- Job: lets a red or green status lamp shine out through the underside of a drone's arm, and closes the hole.
- Datum: the flat seat inside the arm, z = 0, up being into the arm.
- Hole: round-ended, 16 × 6 mm at the seat, narrowing downward by 0.6° a side. The flat seat around it measures 19.1 × 9.1 mm.
- Outer skin: 3.9 mm below the seat at the hole's inner end, 2.2 mm at its outer end, and round across the arm at about 18 mm radius. The window should continue it.
- A circuit board lies 11 mm above the seat, with the lamp on its underside.
- Load: none but a finger's push from outside.
- Outdoors in dry weather, 0 to 40 °C.
- 80,000 a year.

The window has to pass light, fill a hole in a curved skin and not be pushed in or fall out. Clear polycarbonate, injection moulded, does this in one piece.

A plug, 15.8 × 5.8 mm at the seat, leaves 0.1 mm all round and tapers with the hole. Its lower face is cut to the arm's own curve, so it sits flush. Above it a flange of 18.6 × 8.6 mm and 1.2 mm thick rests on the seat. It stops the window from falling out and gives the glue its area; the glue takes a push from below.

A solid plug would be up to 5 mm thick and could sink as it cools. I hollow it from above with a 12.8 × 2.8 mm pocket, 2.2 mm deep, with 0.5 mm radii at its floor. That leaves some 1.4 to 2.8 mm of plastic for the light to cross.

The part in CadQuery (millimetres):

```python
"""Lamp window. Flush with the arm's underside, under the speed controller's lamp; its flange lies on z = 0."""

import math
import cadquery as cq

DRAFT = 1
WALL, ROOT_R = 1.6, 0.5
CROWN = 22  # half height at the centre
ARM_RIBS = [(88, 18.6, 18), (113, 16, 15.8), (138, 12.2, 11.2), (163, 10.6, 9)]  # the arm's cage: radius, half width, half height
ARM_FULL = (0.55, 0.55)  # fullness of a rib at its ridge and at its rim; 0.55 is an ellipse
RIM_DRAFT = 2
LAMP_R, LAMP_L, LAMP_W, LAMP_Z, LAMP_FLANGE, LAMP_PLAY = 97, 16, 6, -14, 1.3, 0.1
FLANGE_T, POCKET_Z = 1.2, -1
SKIN_RADII = (88, 93, 98, 103, 108)  # sections of the arm on either side of the lamp


def tan(degrees):
    return math.tan(math.radians(degrees))


def skin_rib(w, h):
    """The four control points of a quarter section, from the ridge down to the rim."""
    top, side = ARM_FULL
    return [(0, h), (w * top, h), (w - h * side * tan(RIM_DRAFT), h * side), (w, 0)]


def arm_section(r):
    """The arm's lower half, cut across at radius r, in the window's frame."""
    u = (r - ARM_RIBS[0][0]) / (ARM_RIBS[-1][0] - ARM_RIBS[0][0])
    weights = ((1 - u) ** 3, 3 * u * (1 - u) ** 2, 3 * u**2 * (1 - u), u**3)
    w = sum(k * rib[1] for k, rib in zip(weights, ARM_RIBS))
    h = sum(k * rib[2] for k, rib in zip(weights, ARM_RIBS))
    rib = skin_rib(w, h)
    return (
        cq.Workplane("YZ", origin=(r - LAMP_R, 0, -LAMP_Z))
        .bezier([(y, -z) for y, z in reversed(rib)])
        .bezier([(-y, -z) for y, z in rib])
        .close()
        .val()
    )


def lamp_outline(grow, z=0):
    return cq.Workplane("XY", origin=(0, 0, z)).slot2D(LAMP_L + 2 * grow, LAMP_W + 2 * grow)


arm = cq.Workplane(obj=cq.Solid.makeLoft([arm_section(r) for r in SKIN_RADII]))
plug = lamp_outline(-LAMP_PLAY).extrude(-CROWN - LAMP_Z, taper=0.6).intersect(arm)

flange = lamp_outline(LAMP_FLANGE).extrude(FLANGE_T, taper=DRAFT)
pocket = (
    lamp_outline(-WALL, FLANGE_T)
    .extrude(POCKET_Z - FLANGE_T, taper=DRAFT)
    .faces("<Z")
    .edges()
    .fillet(ROOT_R)
)

result = plug.union(flange).cut(pocket)
```
